A 400 W servo motor needs a shaft that takes its torque to a 14 H7 hub with a 5 mm keyway and turns its encoder. From the flange face (z = 0, positive to the rear) the shaft stands out 30 mm in front and carries a 15 mm bore bearing at −1 to 10, a rotor core of 16.08 mm bore at 21 to 67 with a 2.5 mm press-on ring of 16 mm bore at each end, a 10 mm bore bearing at 75.5 to 84.5, and an encoder hub of 8 mm bore at 92 to 98.5, whose screw must find the same angle as the core's 2.9 mm wide tab. It runs at 3,000 rpm, sees up to 6.7 N m in hard stops, and 2,000 are made a year.

Strength is easy here: under the keyseat an 11 mm circle is left, and 6.7 N m gives it 26 MPa. C45 is enough, turned from both ends and ground on its seats.

The diameters step down to the rear from a 19.5 mm shoulder, so core, rings and rear bearing all go on from behind. That shoulder stops the front bearing at z = 10 and the first ring at 18.5. The core seat is 16.04 mm: 0.04 mm of room for glue in the core, and 0.04 mm of press in the rings. Both bearing seats are 0.01 mm oversize.

The front keyseat takes a 5 x 5 x 18 key, sunk 3 mm. A 3 mm keyway clocks the core, and a flat 3.5 mm from the axis takes the encoder hub's screw. All three are milled in one line, so the encoder hub's angle to the rotor comes from the machine. The fitter has only to trim the encoder to the magnets, by turning its carrier within 5° each way.

The part in build123d (millimetres):

```python
"""Motor shaft."""

import math
from build123d import *

PRESS, TIGHT = 0.01, 0.02  # interference: of the bearings on their seats; of the key in its keyseat
SNUG = 0.01
EDGE = 0.3
LEAD_IN = 0.5
DRILL_POINT = 140
FRONT_BEARING = (15, 35, 11)  # 6202
REAR_BEARING = (10, 30, 9)  # 6200
INPUT_BORE = 14
KEY_W = 5
KEY_L = 18
KEY_SUNK = 3
KEYSEAT_W = KEY_W - TIGHT
PILOT_L = 3
REAR_AT = 75
FRONT_BEARING_AT = -1
SHIM_AT = FRONT_BEARING_AT + FRONT_BEARING[2]
REAR_BEARING_Z = 0.5
WAVE_GAP = 1.5
REAR_SEAT_Z = REAR_BEARING_Z + REAR_BEARING[2] + WAVE_GAP
SHEET_T, SHEETS, STACK_AT = 0.5, 92, 21
STACK_L = SHEET_T * SHEETS
CORE_BORE = 16
CORE_FIT = 0.04
CORE_KEYWAY_W = 3
CORE_KEYWAY_DEPTH = 0.9
END_RING_T = 2.5
CORE_SEAT_AT, CORE_SEAT_END = STACK_AT - END_RING_T, STACK_AT + STACK_L + END_RING_T + 1
MOTOR_SHAFT_L, MOTOR_KEY_AT, SHAFT_END_AT, SHAFT_END_D = 30, -18, 98, 8  # shaft end 14 h6 x 30
END_FLAT_X, END_FLAT_L, END_CENTRE_D, END_CENTRE_MOUTH, END_CENTRE_DEPTH = 3.5, 6, 1.6, 3.2, 4  # the flat is in line with the core's keyway
MOTOR_SHAFT_OUTSIDE = [(INPUT_BORE - SNUG, -MOTOR_SHAFT_L, LEAD_IN), (INPUT_BORE - SNUG, -PILOT_L - 1.5), (FRONT_BEARING[0] + PRESS, -PILOT_L),
                       (FRONT_BEARING[0] + PRESS, SHIM_AT), (19.5, SHIM_AT, EDGE), (19.5, CORE_SEAT_AT, EDGE), (CORE_BORE + CORE_FIT, CORE_SEAT_AT),
                       (CORE_BORE + CORE_FIT, CORE_SEAT_END, LEAD_IN), (14, CORE_SEAT_END), (14, REAR_AT + REAR_BEARING_Z, EDGE),
                       (REAR_BEARING[0] + PRESS, REAR_AT + REAR_BEARING_Z), (REAR_BEARING[0] + PRESS, REAR_AT + REAR_SEAT_Z, LEAD_IN),
                       (SHAFT_END_D - SNUG, REAR_AT + REAR_SEAT_Z), (SHAFT_END_D - SNUG, SHAFT_END_AT, EDGE)]


def half_section(corners):
    """The half section of a round piece, to be revolved about z."""
    with BuildSketch(Plane.XZ) as section:
        Polygon(*[(d / 2, z) for d, z, *_ in corners], align=None)
        for d, z, *size in corners:
            if size:
                corner = section.vertices().sort_by_distance((d / 2, z, 0))[0]
                chamfer(corner, size[0]) if size[0] > 0 else fillet(corner, -size[0])
    return section.sketch


def on_axis(corners):
    """Closes a solid piece's outline along the axis."""
    return [(0, corners[0][1]), *corners, (0, corners[-1][1])]


def blind_hole(d, depth, mouth_d=None, mouth_depth=0):
    """A drilled hole with its point, from z = 0 down; its mouth may be wider."""
    point = d / 2 / math.tan(math.radians(DRILL_POINT / 2))
    mouth = [(mouth_d, -mouth_depth), (mouth_d, 0)] if mouth_d else []
    with BuildPart(mode=Mode.PRIVATE) as hole:
        revolve(half_section([(0, 0), (0, -depth - point), (d, -depth), (d, -mouth_depth), *mouth]), Axis.Z)
    return hole.part


with BuildPart() as shaft:
    revolve(half_section(on_axis(MOTOR_SHAFT_OUTSIDE)), Axis.Z)
    with BuildSketch(Plane.YZ.offset(INPUT_BORE / 2 - KEY_SUNK)), Locations((0, MOTOR_KEY_AT)):
        SlotOverall(KEY_L, KEYSEAT_W, rotation=90)
    extrude(amount=KEY_SUNK, mode=Mode.SUBTRACT)
    with BuildSketch(Plane.YZ.offset(CORE_BORE / 2 - CORE_KEYWAY_DEPTH)), Locations((0, (STACK_AT + CORE_SEAT_END) / 2)):
        SlotCenterToCenter(CORE_SEAT_END - STACK_AT, CORE_KEYWAY_W, rotation=90)
    extrude(amount=2 * CORE_KEYWAY_DEPTH, mode=Mode.SUBTRACT)
    with Locations((END_FLAT_X, 0, SHAFT_END_AT)):
        Box(1, SHAFT_END_D, END_FLAT_L, align=(Align.MIN, Align.CENTER, Align.MAX), mode=Mode.SUBTRACT)
    with Locations((0, 0, SHAFT_END_AT)):
        add(blind_hole(END_CENTRE_D, END_CENTRE_DEPTH), mode=Mode.SUBTRACT)
        CounterSinkHole(END_CENTRE_D / 2, END_CENTRE_MOUTH / 2, 2, 60)

result = shaft.part
```
